This is the crosspiece of a robot's hip fork. It bolts to a servo horn and carries an arm at each end; the thigh pivots between the arms.

Take the horn's axis and face as datum, z outward. The horn is 20 mm across and 3 mm thick. On its 14 mm circle are two 2 mm dowels, 3 mm proud, in line with the two arms, and four M3 threads at 45° to them. The head of its centre screw is 5.7 mm across and 1.65 high. Screws mustn't come out of the horn's back.

The arms' inner faces are at ±24 mm. Each is 24 mm wide and has a groove across it, 6.05 mm wide and 1.2 deep, starting at z = 0. Two M3 screws enter through each arm, 8 mm either side of centre, z = 3. The thigh sweeps to within 7.5 mm of the horn's face. The servo stalls at 1 N m. Quantity: six a year.

The grooves settle the bar: 6 mm thick, 24 wide and 50.4 long, so that each end sits 1.2 mm deep in an arm. Its end edges have 0.4 mm chamfers to lead in. I mill it from acetal, which is light and taps cleanly; each end gets two M3 threads 7.5 mm deep.

At stall the dowels carry 1 / 0.014 = 71 N each. They bear on about 2.5 mm of depth, so 71 / (2 × 2.5) = 14 MPa, which acetal takes. Their holes are a 2.02 mm slip fit with a small lead-in, and the four screws only clamp.

A recess 21 mm across and 1 mm deep lets M3 × 8 screws pass through 5 mm of yoke and end flush with the horn's back. It also keeps their heads at 6.65 mm, inside the thigh's 7.5 mm limit. A 6 mm centre hole clears the horn's own screw. Two 9 mm holes, 17 mm either side of centre, take out weight between the end threads.

The model, in CadQuery:

```python
"""Hip yoke."""

import math
import cadquery as cq

HORN_PCD = 14  # four M3
HORN_HOLES = [(HORN_PCD / 2 * math.cos(math.radians(a)), HORN_PCD / 2 * math.sin(math.radians(a))) for a in range(45, 360, 90)]
HORN_DOWELS = [(a * HORN_PCD / 2, 0) for a in (-1, 1)]  # they carry the torque, 71 N each at stall
M3 = 3
M3_TAP = 2.5
M3_CLOSE = 3.2
SHORT_TAP = 7.5
RUN_OUT = 2.5
DOWEL_D = 2
DOWEL_FREE = DOWEL_D + 0.02
LEAD_IN = 0.4
SPAN = 48  # between the arms
FORK_W = 24
YOKE_T = 6
RECESS_D, RECESS_H = 21, 1  # lets the hip yoke's screws end flush with the horn
YOKE_HOLE_D, YOKE_HOLE_AT = 9, 17  # lightens a yoke
GROOVE_H = 1.2
YOKE_L = SPAN + 2 * GROOVE_H
ARM_SCREWS = 16  # apart
HORN_BORE = 6  # clears the centre screw's head
SEAT_LEAD_IN = 0.3


def tapped_hole(depth):
    """From z = 0 down, with the drill's point."""
    drilled = depth + RUN_OUT
    point = M3_TAP / 2 / math.tan(math.radians(59))
    return (
        cq.Workplane("XZ")
        .polyline([
            (0, 0),
            (M3 / 2, 0),
            (M3 / 2, -depth),
            (M3_TAP / 2, -depth),
            (M3_TAP / 2, -drilled),
            (0, -drilled - point),
        ])
        .close()
        .revolve(360, (0, 0, 0), (0, 1, 0))
    )


SHORT_HOLE = tapped_hole(SHORT_TAP).val()


def yoke_bar():
    """The bar of a fork, along x. Each end sits in an arm's groove, and has two tapped holes."""
    bar = (
        cq.Workplane("XY")
        .box(YOKE_L, FORK_W, YOKE_T, centered=(True, True, False))
        .edges("|Y")
        .chamfer(LEAD_IN)
    )
    for a in (-1, 1):
        end = cq.Plane(origin=(a * YOKE_L / 2, 0, YOKE_T / 2), xDir=(0, 1, 0), normal=(a, 0, 0))
        holes = (
            cq.Workplane(end)
            .pushPoints([(b * ARM_SCREWS / 2, 0) for b in (-1, 1)])
            .eachpoint(lambda loc: SHORT_HOLE.moved(loc), True)
        )
        bar = bar.cut(holes)
    return bar


yoke = (
    yoke_bar()
    .faces(">Z")
    .workplane(origin=(0, 0, YOKE_T))
    .hole(RECESS_D, RECESS_H)
    .pushPoints([(0, 0)])
    .hole(HORN_BORE)
    .pushPoints(HORN_HOLES)
    .hole(M3_CLOSE)
    .pushPoints(HORN_DOWELS)
    .hole(DOWEL_FREE)
    .pushPoints([(-YOKE_HOLE_AT, 0), (YOKE_HOLE_AT, 0)])
    .hole(YOKE_HOLE_D)
)

# the dowel holes are the smallest in the seat
result = (
    yoke.faces("<Z")
    .edges("%CIRCLE")
    .edges(cq.selectors.RadiusNthSelector(0))
    .chamfer(SEAT_LEAD_IN)
)
```
